A small photoelectric sensor has to look down at a pallet's edge from inside a hood. Please design what holds it: 400 a year.

Datum is the mounting plate's top, straight below the sensor's middle; y points to the pallet, x to the right. The sensor is 12 wide, 20 deep and 32 high, with its middle 28 up. It normally looks 30° down, and a fitter must be able to set it from 20 to 40°. Its left face has two M3 threads, 25.4 apart and 4 behind its middle.

The 4 mm plate has two holes for M3 screws, countersunk from below, at x = 1 and y = ±10. Nobody can get a spanner in from above. The hood leaves 13 mm to the left of the datum, 27 to the right, 23 behind and 50 in height. Fork trucks shake the floor, and the aim must not drift.

One bend is enough: a 16 x 36 mm base and a 46 mm upright leg against the sensor's left face. It is laser-cut from 2 mm DC01 and zinc-plated.

The plate's screws come from below and no nut can be held, so the base has two tapped M3 holes, 20 apart. Two millimetres give four turns of thread, enough for so small a sensor.

For the aim, the sensor's upper screw is the pivot, in a 3.4 mm hole 41 mm up. The lower one moves in a slot 19 mm up, set square to the line between them. Ten degrees either way moves that screw 25.4 x sin 10° = 4.4 mm, and the slot's 12.4 mm length gives 4.7. The true path is an arc that bows by 0.39 mm. A slot 3.8 wide leaves 0.4 on each side of a 3 mm screw, so it can be straight.

Both screws clamp flat on the leg, which holds the angle. The leg's outer face is 8 mm left of the datum, which leaves 13 - 8 = 5 mm to the hood: a socket head takes 3, and no key goes into the last 2, so with such screws the fitter can't set the aim in the hood. Both are therefore hexagon-head M3 screws on washers, 2.5 mm high together, which an open 5.5 mm spanner, at most 4 mm thick, turns from the hood's open front. Screws and washers are bought; the model below shows only the bracket.

The part in CadQuery (millimetres):

```python
"""Sensor bracket."""

import math
import cadquery as cq

M3_FREE = 3.4
T = R = 2  # sheet thickness and inner bend radius
PITCH = 20
EYE_MIDDLE, EYE_TILT, EYE_HOLES = 28, 30, (-4, 25.4)
BRACKET = (16, 36, 46)
SLOT = (3.8, 12.4, 1.8)  # sizes up and along, with the corners' radius


def eye_screw(side):
    """Place (y, z) of a sensor screw on the flange, with the sensor tilted."""
    a, y, z = math.radians(EYE_TILT), EYE_HOLES[0], side * EYE_HOLES[1] / 2
    return y * math.cos(a) + z * math.sin(a), EYE_MIDDLE - y * math.sin(a) + z * math.cos(a)


BRACKET_SCREWS = [(1, side * PITCH / 2) for side in (-1, 1)]
# The sensor's two M3 screws have hexagon heads on washers: the 5 mm from leg to hood takes an open spanner, but no key
EYE_SLOT, EYE_PIVOT = (eye_screw(side) for side in (-1, 1))

x, high = BRACKET[0] / 2, BRACKET[2]

# A sheet with one flange folded up; sizes are outside
bracket = (
    cq.Workplane("XZ")
    .moveTo(x, 0)
    .lineTo(-x + R + T, 0)
    .tangentArcPoint((-x, R + T), relative=False)
    .lineTo(-x, high)
    .lineTo(-x + T, high)
    .lineTo(-x + T, R + T)
    .tangentArcPoint((-x + R + T, T), relative=False)
    .lineTo(x, T)
    .close()
    .extrude(BRACKET[1] / 2, both=True)
)

screw_holes = cq.Workplane("XY").pushPoints(BRACKET_SCREWS).circle(3 / 2).extrude(T)
pivot_hole = cq.Workplane("YZ", origin=(-x, *EYE_PIVOT)).circle(M3_FREE / 2).extrude(T)

window = cq.Sketch().rect(SLOT[0], SLOT[1], angle=EYE_TILT).vertices().fillet(SLOT[2])
slot = (
    cq.Workplane(cq.Plane(origin=(-x, *EYE_SLOT), xDir=(0, 0, 1), normal=(-1, 0, 0)))
    .placeSketch(window)
    .extrude(-T)
)

result = bracket.cut(screw_holes).cut(pivot_hole).cut(slot)
```
